This hub carries a bonded polyurethane tyre, 80 mm outside, 7 thick and 44 wide, on the drive wheel of a pallet carrier. It slides onto a 17 mm axle with a 5 mm wide key, 25 long with round ends, that stands 2 mm proud. Measured from the wheel's middle plane, an axle collar of 22 mm diameter fills 20 to 23 mm on the gear side. On the other side a bearing's inner ring, 22.8 mm across, begins at 23 mm, and an end screw clamps hub and ring against the collar. Fixed housings stand at 23 mm on both sides. The wheel bears 2.1 kN and up to 55 N m, in both directions, on dusty floors. Production takes 600 a year.

The key sets the material. 55 N m at a radius of 8.5 mm is 6.5 kN, on 20 x 2 mm of keyway flank: 162 MPa. Aluminium would leave little against reversing torque, so the hub is C45.

The rim is 66 mm across and 44 wide, which keeps 1 mm to the housings on each side. Only a boss of 22 mm diameter reaches further, 1 mm, to press on the bearing's inner ring. On the gear side a recess of 23 mm, 2 deep, takes the collar. The clamped length is then solid steel, and the wheel stays in its middle plane.

Three grooves in the rim, 4 wide and 1 deep, lock the tyre sideways as a second hold beside the bond. Everything is round except the keyway, so the hub is turned from bar, reamed and broached through. The keyway's floor lies 10.8 mm from the axis and its corners 11.1 mm, where the boss ends at 11 mm. Broaching alone would leave a flake 0.2 mm thick at most, which could break off against the bearing's ring. So the keyway is milled open outward through the boss, 5 mm wide over the full 1 mm of its height, and the edges are deburred. The rim is then knurled, blasted and primed, with the bore and clamped faces masked.

The part in build123d (millimetres):

```python
"""Wheel hub."""

from functools import cache
from build123d import *

LEAD_IN = 0.5
KEY_W = 5
KEY_HUB = 2.3
WHEEL_W = 44
HUB_D = 66
AXLE_D = 17
INNER_RING_D, HUB_L, COLLAR_T, HUB_RECESS_D = 22, 46, 3, 23  # the hub's length takes in the axle's collar
RIM_GROOVES, RIM_GROOVE = (-13, 0, 13), (64, 4)  # their places; diameter and width
DOWN = (Align.CENTER, Align.CENTER, Align.MAX)


def outline(points, radius=0, plane=Plane.XY):
    """A sketch through corner points, its corners rounded."""
    with BuildSketch(plane) as sketch:
        Polygon(*points, align=None)
        if radius:
            fillet(sketch.vertices(), radius)
    return sketch.sketch


def turned(*points):
    """Half section of a round piece, as (diameter, z) corners."""
    return outline([(d / 2, z) for d, z in points], plane=Plane.XZ)


def block(x, y, z, mode=Mode.ADD):
    """A box between two limits on each axis."""
    with Locations((sum(x) / 2, sum(y) / 2, sum(z) / 2)):
        Box(abs(x[1] - x[0]), abs(y[1] - y[0]), abs(z[1] - z[0]), mode=mode)


def rod(d, z0, z1, points=((0, 0),), plane=Plane.XY, mode=Mode.ADD):
    with Locations(plane), Locations(*[(x, y, (z0 + z1) / 2) for x, y in points]):
        Cylinder(d / 2, abs(z1 - z0), mode=mode)


def bore(d, z0, z1, points=((0, 0),), plane=Plane.XY):
    rod(d, z0, z1, points, plane, Mode.SUBTRACT)


def hub_keyway(d, z):
    block((0, d / 2 + KEY_HUB), (-KEY_W / 2, KEY_W / 2), z, Mode.SUBTRACT)


def seat(d, depth, plane):
    """A bore down from the plane, with its lead-in; here it takes the axle."""
    bore(d, 0, -depth, plane=plane)
    with Locations(plane):
        Cone(d / 2, d / 2 + LEAD_IN, LEAD_IN, align=DOWN, mode=Mode.SUBTRACT)


def hub_bore(d, z0, z1):
    """Corners of a through bore with its lead-ins, from the top down."""
    return [(d + 2 * LEAD_IN, z1), (d, z1 - LEAD_IN), (d, z0 + LEAD_IN), (d + 2 * LEAD_IN, z0)]


@cache
def wheel_hub_blank():
    half, boss, (d, wide) = WHEEL_W / 2, HUB_L / 2, RIM_GROOVE
    rim = [corner for z in RIM_GROOVES for corner in ((HUB_D, z - wide / 2), (d, z - wide / 2), (d, z + wide / 2), (HUB_D, z + wide / 2))]
    with BuildPart() as hub:
        revolve(turned(*hub_bore(AXLE_D, -boss, half), (INNER_RING_D, -boss), (INNER_RING_D, -half), (HUB_D, -half), *rim, (HUB_D, half)), Axis.Z)
    return hub.part


@cache
def make_wheel_hub():
    """Its rim is grooved, knurled, blasted and primed for the tyre's bond. The recess takes the axle's collar."""
    floor = HUB_L / 2 - COLLAR_T
    with BuildPart() as hub:
        add(wheel_hub_blank())
        bore(HUB_RECESS_D, floor, HUB_L / 2)
        seat(AXLE_D, HUB_L, Plane.XY.offset(floor))
        hub_keyway(AXLE_D, (-HUB_L / 2, HUB_L / 2))
        block((0, INNER_RING_D), (-KEY_W / 2, KEY_W / 2), (-HUB_L / 2, -WHEEL_W / 2), Mode.SUBTRACT)  # the keyway is open through the boss, which would keep a loose flake outside it
    return hub.part


result = make_wheel_hub()
```
